To let users slide a syringe pump's pusher by hand, its drive nut must leave the lead screw when a button is pressed, yet carry 233 N in normal work and about 510 N at a stall. It slides in a 12 mm bore across the pusher; from the screw's axis, positive to the rear, the bore runs from −42 mm to a floor at 12.5 mm, a 6 mm guide rod crosses it at −31 mm, and a 9 mm spring needs a seat at 10 mm, where it presses forward with 9 N. The steel screw is 8 mm across with a 1 mm lead and grooves 0.6 mm deep, 0.46 mm wide at the root, with 3° flanks; the 12 mm button starts at −40 mm and has an M5 thread 8.8 mm deep, 2.5 mm of movement must free the screw, and 800 nuts are needed a year, running in grease.

The spring pushes forward, so the thread has to sit behind the screw and nowhere else. I turn a brass bar, bore it across at 7 mm, cut the thread, then mill the front side open. The window is 8.6 mm high and reaches 7 mm forward, so the screw lies free in it once the nut has moved back 2.5 mm.

About 150° of thread remains, over some 11 turns. That gives 9.7 × 0.5 × 11 = 53 mm² of flank, and 510 N presses on it with 10 MPa. Brass runs well on greased steel and wears before the screw does. The thread has the screw's 3° flanks, with 0.05 mm of play.

The body is 11.97 mm in diameter, because looseness in the bore would add to the lost motion on reversing. A 9.5 × 6.4 mm slot lets the guide rod through: it allows the stroke, stops the nut turning and keeps it captive. The M5 stud in front, 7.5 mm long, carries the button.

CAD program (FreeCAD, mm):

```python
"""Half nut. A bar along z, threaded across x behind the screw only; the front rod passes through its slot."""

from math import radians, tan
import FreeCAD as App
import Part
from FreeCAD import Vector

CLOSE = 0.03
ROD_D = 6
ROD_Y = 31
SCREW_D = 8
LEAD = 1
THREAD_ANGLE = 6
NUT_GROOVE_W, NUT_GROOVE_H = 0.53, 0.5  # the half nut's thread: the same flanks, with 0.05 of play
NUT_D, NUT_FRONT, NUT_BACK, RELEASE = 12, -40, 10, 2.5
STUD_D = 5
NUT_STUD = 7.5
STUD_RELIEF = 1.5
STUD_RELIEF_D = 3.8
NUT_WINDOW, NUT_WINDOW_AT = (8.6, 8, 1.6), -3
NUT_SLOT, NUT_SLOT_AT = (ROD_D + RELEASE + 1, ROD_D + 0.4), -ROD_Y - RELEASE / 2


def polygon(corners, z=0):
    """A closed wire in the xz plane from (x, z) corners."""
    points = [Vector(x, 0, z + h) for x, h in corners]
    return Part.makePolygon(points + points[:1])


def turned(profile):
    """A piece revolved about z from (radius, z) corners."""
    return Part.Face(polygon(profile)).revolve(Vector(0, 0, 0), Vector(0, 0, 1), 360)


def thread_turn(root, mouth, width, z):
    """One turn of the drive thread's groove, which is this wide at its root and open at the radius of its mouth."""
    half = width / 2 + abs(mouth - root) * tan(radians(THREAD_ANGLE / 2))
    groove = polygon([(root, -width / 2), (mouth, -half), (mouth, half), (root, width / 2)], z)
    helix = Part.makeHelix(LEAD, LEAD, SCREW_D / 2)
    helix.translate(Vector(0, 0, z))
    return Part.Wire(helix).makePipeShell([groove], True, True)


def window(width, height, radius, at):
    """A rounded rectangular cutter along z, centred at this y."""
    box = Part.makeBox(width, height, 2 * NUT_D, Vector(-width / 2, at - height / 2, -NUT_D))
    return box.makeFillet(radius, [e for e in box.Edges if e.BoundBox.ZLength > NUT_D])


def slot(length, width, at):
    """A round-ended cutter along z, long in y and centred at this y."""
    w, s = width / 2, (length - width) / 2
    a, b = Vector(w, at - s, -NUT_D), Vector(w, at + s, -NUT_D)
    c, d = Vector(-w, at + s, -NUT_D), Vector(-w, at - s, -NUT_D)
    outline = Part.Wire([
        Part.LineSegment(a, b).toShape(),
        Part.Arc(b, Vector(0, at + s + w, -NUT_D), c).toShape(),
        Part.LineSegment(c, d).toShape(),
        Part.Arc(d, Vector(0, at - s - w, -NUT_D), a).toShape(),
    ])
    return Part.Face(outline).extrude(Vector(0, 0, 2 * NUT_D))


r, stud, root, core = (NUT_D - CLOSE) / 2, STUD_D / 2, STUD_RELIEF_D / 2, SCREW_D / 2 - NUT_GROOVE_H
tip, neck = NUT_FRONT - NUT_STUD, NUT_FRONT - STUD_RELIEF
one_turn = thread_turn(SCREW_D / 2, core - 0.1, NUT_GROOVE_W, -NUT_D / 2 - LEAD)
across = App.Rotation(Vector(1, 1, 1), 120)  # x to y, y to z, z to x

nut = turned([(0, tip), (root, tip), (stud, tip + 0.6), (stud, neck), (root, neck), (root, NUT_FRONT), (r, NUT_FRONT),
              (r, NUT_BACK - 0.7), (r - 0.7, NUT_BACK), (0, NUT_BACK)])
for cutter in (
    Part.makeCylinder(core, 2 * NUT_D, Vector(0, 0, -NUT_D)),
    window(*NUT_WINDOW, NUT_WINDOW_AT),
    slot(*NUT_SLOT, NUT_SLOT_AT),
):
    nut = nut.cut(cutter.transformed(App.Placement(Vector(0, 0, 0), across).toMatrix()))
for k in range(NUT_D // LEAD + 2):
    nut = nut.cut(one_turn.transformed(App.Placement(Vector(k * LEAD, 0, 0), across).toMatrix()))

result = nut
Part.show(result)
```
